Last gear and output shaft of a steering servo, 200,000 a year. Heights are from its underside.

- Driving pinion: steel, 10 teeth, module 0.5, 20°, shift +0.45, 10.7 mm away, from 0 to 4.85. A 14.3 mm wheel turns on its axis from 4.85 to 7.35.
- Bearings, 6 x 10 x 2.5: one from 0, inner ring fixed on a post; one from 7.7, outer ring fixed. An O-ring seals on the shaft above.
- Horn: 25-tooth spline, 5.9 over 5.3 mm, shaft end at 16.7, case top at 12.3; M3 screw, 6 deep.
- Stops: a 1.5 mm dowel, 6.3 off the axis, stands up to 7.35 and hits fixed stops.
- Angle sensor: a coupler with a 5.08 x 3.58 head, pressed in from below to 7.1; its gate mark needs 0.5 more.
- The case leaves 17.1 mm round the teeth.

Stall torque is 0.88 N m, and 1.14 at most against a stop.

Thirty-two teeth at module 0.5 give 3.2:1, and with a -0.15 shift they measure 16.85 mm, just inside the case. At stall they carry 110 N, which the 4.5 mm face has to bear.

Wheel and shaft are one piece of C360 brass, so no joint lies in the torque's way. It is turned from bar, then bored, pocketed and hobbed while held on its journal, which keeps the teeth true to the shaft. The weakest shaft section is the spline over the M3 thread, at about 34 MPa of shear in stall.

The lower bearing fits into a 10.02 mm recess in the wheel and adds no height. A 9 mm relief above it keeps the fixed inner ring from rubbing. The 5.98 journal slips into the upper bearing, against a 6.6 collar that passes the neighbouring wheel by 0.24.

The coupler's pocket is 5 x 3.5, with a 3.2 mm pit for the gate mark. Under the horn screw's drill point 0.85 mm remains. The dowel is pressed into a 1.48 hole through the wheel.

The model, in build123d:

```python
"""Output gear."""

import math
from build123d import *

LEAD_IN = 0.3
PRESSURE_ANGLE = 20
OUTPUT_WHEEL = (32, 0.5, -0.15, 0)
GEAR_GAP = 0.35
GEAR_1_Z = 24.8
WHEEL_1_T = 1
WHEEL_2_T = 1.2
WHEEL_3_T = 2.5
OUTPUT_T = 4.5
GEAR_2_Z = GEAR_1_Z + WHEEL_1_T + GEAR_GAP
OUTPUT_Z = PINION_3_Z = GEAR_2_Z + WHEEL_2_T + GEAR_GAP
GEAR_TOP_Z = OUTPUT_Z + OUTPUT_T + GEAR_GAP + WHEEL_3_T
SPLINE_TEETH, SPLINE_D, SPLINE_ROOT_D, SPLINE_L, SPLINE_TOP_Z, SPLINE_CHAMFER = 25, 5.9, 5.3, 4.8, 44.4, 0.45
SPLINE_TIP_LAND, SPLINE_ROOT_LAND = 0.08, 0.06
HORN_SCREW_D, HORN_THREAD_L, HORN_DRILL_D, HORN_DRILL_L, HORN_MOUTH_D = 3, 6, 2.5, 7.5, 3.6
HORN_POINT_L = 0.3 * HORN_DRILL_D  # the drill's point
COLLAR_D = 6.6
STOP_PIN_BORE = 1.48
STOP_PIN_R = 6.3
OUTPUT_H = SPLINE_TOP_Z - OUTPUT_Z
KEY_L = 5
KEY_W = 3.5
KEY_R = 1.1
KEY_TOP = 7.1
GATE_ROOM_D, GATE_ROOM_H = 3.2, 0.5  # in the pocket's floor, for the gate's vestige on the head's top
BEARING = (6, 10, 2.5)
UPPER_BEARING_Z = GEAR_TOP_Z + GEAR_GAP
RELIEF_H = 0.2
RELIEF_D = 9
BEARING_PLAY = 0.02
LOWER_SEAT_D = BEARING[1] + BEARING_PLAY
UP = (Align.CENTER, Align.CENTER, Align.MIN)
DOWN = (Align.CENTER, Align.CENTER, Align.MAX)


def level(z):
    return Plane.XY.offset(z)


def tip_d(gear):
    teeth, module, shift, _ = gear
    return module * (teeth + 2 + 2 * shift)


def gear_outline(gear):
    """Involute teeth, the first on +x."""
    # The fillet that the hob leaves in each root is not drawn
    teeth, module, shift, thinning = gear
    alpha = math.radians(PRESSURE_ANGLE)
    pitch_r, tip_r = teeth * module / 2, tip_d(gear) / 2
    base_r, root_r = pitch_r * math.cos(alpha), tip_r - 2.25 * module
    thickness = module * (math.pi / 2 + 2 * shift * math.tan(alpha)) - thinning

    def flank(r, centre, side):
        roll = math.acos(min(base_r / r, 1))
        half = thickness / (2 * pitch_r) + (math.tan(alpha) - alpha) - (math.tan(roll) - roll)
        return r * math.cos(centre + side * half), r * math.sin(centre + side * half)

    start_r = max(base_r, root_r)
    radii = (start_r, (start_r + tip_r) / 2, tip_r)
    with BuildLine() as tooth:
        for side in (-1, 1):
            ThreePointArc(*(flank(r, 0, side) for r in radii))
            if root_r < start_r:
                Line(flank(root_r, 0, side), flank(start_r, 0, side))
        RadiusArc(flank(tip_r, 0, -1), flank(tip_r, 0, 1), -tip_r)
        RadiusArc(flank(root_r, 0, 1), flank(root_r, 2 * math.pi / teeth, -1), -root_r)
    with BuildSketch() as outline:
        make_face([place * edge for place in PolarLocations(0, teeth) for edge in tooth.edges()])
    return outline.sketch


def half_section(points):
    """A closed (radius, z) outline to revolve about z."""
    with BuildSketch(Plane.XZ) as section:
        Polygon(*points, align=None)
    return section.sketch


def bore(d, depth, lead=LEAD_IN):
    """The room of a round hole with its lead-in, from its mouth at z = 0 upward."""
    with BuildPart() as room:
        revolve(half_section([(0, 0), (d / 2 + lead, 0), (d / 2, lead), (d / 2, depth), (0, depth)]), Axis.Z)
    return room.part


def shaft_profile():
    """Outside of the output shaft, from the wheel's face to the spline's end."""
    journal_r, seat, spline = (BEARING[0] - BEARING_PLAY) / 2, UPPER_BEARING_Z - OUTPUT_Z, OUTPUT_H - SPLINE_L
    return [(COLLAR_D / 2, OUTPUT_T), (COLLAR_D / 2, seat), (journal_r, seat), (journal_r, spline - LEAD_IN), (SPLINE_D / 2, spline),
            (SPLINE_D / 2, OUTPUT_H - SPLINE_CHAMFER), (SPLINE_D / 2 - SPLINE_CHAMFER, OUTPUT_H)]


with BuildPart() as gear:
    extrude(gear_outline(OUTPUT_WHEEL), amount=OUTPUT_T)
    revolve(half_section([(0, OUTPUT_T), *shaft_profile(), (0, OUTPUT_H)]), Axis.Z)

    # V grooves of the 25-tooth servo spline, and the M3 thread for the horn's screw
    with BuildSketch(level(OUTPUT_H)):
        depth, mouth = (SPLINE_D - SPLINE_ROOT_D) / 2, math.pi * SPLINE_D / SPLINE_TEETH - SPLINE_TIP_LAND
        with PolarLocations(SPLINE_ROOT_D / 2, SPLINE_TEETH):
            Polygon((0, SPLINE_ROOT_LAND / 2), (0, -SPLINE_ROOT_LAND / 2), (depth, -mouth / 2), (2 * depth, 0), (depth, mouth / 2), align=None)
    extrude(amount=-SPLINE_L, mode=Mode.SUBTRACT)
    with Locations((0, 0, OUTPUT_H)):
        Cylinder(HORN_SCREW_D / 2, HORN_THREAD_L, align=DOWN, mode=Mode.SUBTRACT)
        Cylinder(HORN_DRILL_D / 2, HORN_DRILL_L, align=DOWN, mode=Mode.SUBTRACT)
        Cone(0, HORN_MOUTH_D / 2, HORN_MOUTH_D / 2, align=DOWN, mode=Mode.SUBTRACT)
    with Locations((0, 0, OUTPUT_H - HORN_DRILL_L)):
        Cone(0, HORN_DRILL_D / 2, HORN_POINT_L, align=DOWN, mode=Mode.SUBTRACT)

    # Seat of the lower bearing, pocket for the sensor coupler, hole for the stop pin
    add(bore(LOWER_SEAT_D, BEARING[2]), mode=Mode.SUBTRACT)
    Cylinder(RELIEF_D / 2, BEARING[2] + RELIEF_H, align=UP, mode=Mode.SUBTRACT)
    with BuildSketch():
        RectangleRounded(KEY_L, KEY_W, KEY_R)
    extrude(amount=KEY_TOP, mode=Mode.SUBTRACT)
    Cylinder(GATE_ROOM_D / 2, KEY_TOP + GATE_ROOM_H, align=UP, mode=Mode.SUBTRACT)
    with Locations((STOP_PIN_R, 0)):
        Cylinder(STOP_PIN_BORE / 2, OUTPUT_T, align=UP, mode=Mode.SUBTRACT)

result = gear.part
```
